A sealed cabin in a balloon probe hangs by its thin flange. The part wanted lies under that flange, takes the lid's screws and carries the cabin on four posts.

All radii and bearings are about the cabin's axis.
- Cabin: 0.91 mm sheet. The flange is flat from radius 80.4 to 94.
- Twelve M3 lid screws at radius 88.5, every 30° from bearing 0°. They come from above, and there is no room for loose nuts.
- At 1.5 bar proof pressure each screw pulls with 277 N.
- Posts: heads level with the part's underside, M4 screws at radius 101, bearings 35°, 145°, 215° and 325°.
- An 8 mm lid is screwed on top of the flange.
- On landing the cabin presses down with about 600 N.
- The part slips over the pot from below. One is needed a year.

The flange is too thin to hold a thread, so the ring is the nut for all twelve screws. Aluminium plate of 3.04 mm gives an M3 thread its full diameter of engagement. It is laser-cut, then drilled and tapped.

The bore has a radius of 81 mm and clears the curve under the flange by 0.6 mm; the outside matches the flange at 94. Four ears, 13 mm wide, reach out to the posts, so their M4 screws stay outside the flange and can be undone from above.

On landing each ear takes 150 N, 7 mm from the ring's edge: 150 × 7 / 20 mm³ = 53 MPa, well under the metal's yield of about 190. Between ears the ring spans up to 110° and relies on the lid screwed above it for stiffness. A drop test should prove that, above all with sideways drift.

CAD program (CadQuery, mm):

```python
"""Clamp ring."""

from math import cos, radians, sin
import cadquery as cq

PLATE = 3.04
M4_CLEAR = 4.5
CABIN_POST_R, CABIN_POST_BEARINGS = 101, (35, 145, 215, 325)
FLANGE_R = 94
RING_BORE_R = 81
EAR_R = 6.5
LID_SCREWS = 12
LID_SCREW_R = 88.5


def polar(r, bearing):
    return r * cos(radians(bearing)), r * sin(radians(bearing))


CABIN_POSTS = [polar(CABIN_POST_R, bearing) for bearing in CABIN_POST_BEARINGS]
LID_HOLES = [polar(LID_SCREW_R, k * 360 / LID_SCREWS) for k in range(LID_SCREWS)]

part = cq.Workplane("XY").circle(FLANGE_R).extrude(PLATE)
for bearing in CABIN_POST_BEARINGS:
    ear = (
        cq.Workplane("XY")
        .center(*polar(CABIN_POST_R - EAR_R, bearing))
        .slot2D(4 * EAR_R, 2 * EAR_R, bearing)
        .extrude(PLATE)
    )
    part = part.union(ear)

result = (
    part.faces(">Z")
    .workplane(origin=(0, 0, 0))
    .hole(2 * RING_BORE_R)
    .pushPoints(CABIN_POSTS)
    .hole(M4_CLEAR)
    .pushPoints(LID_HOLES)
    .hole(3)
)
```
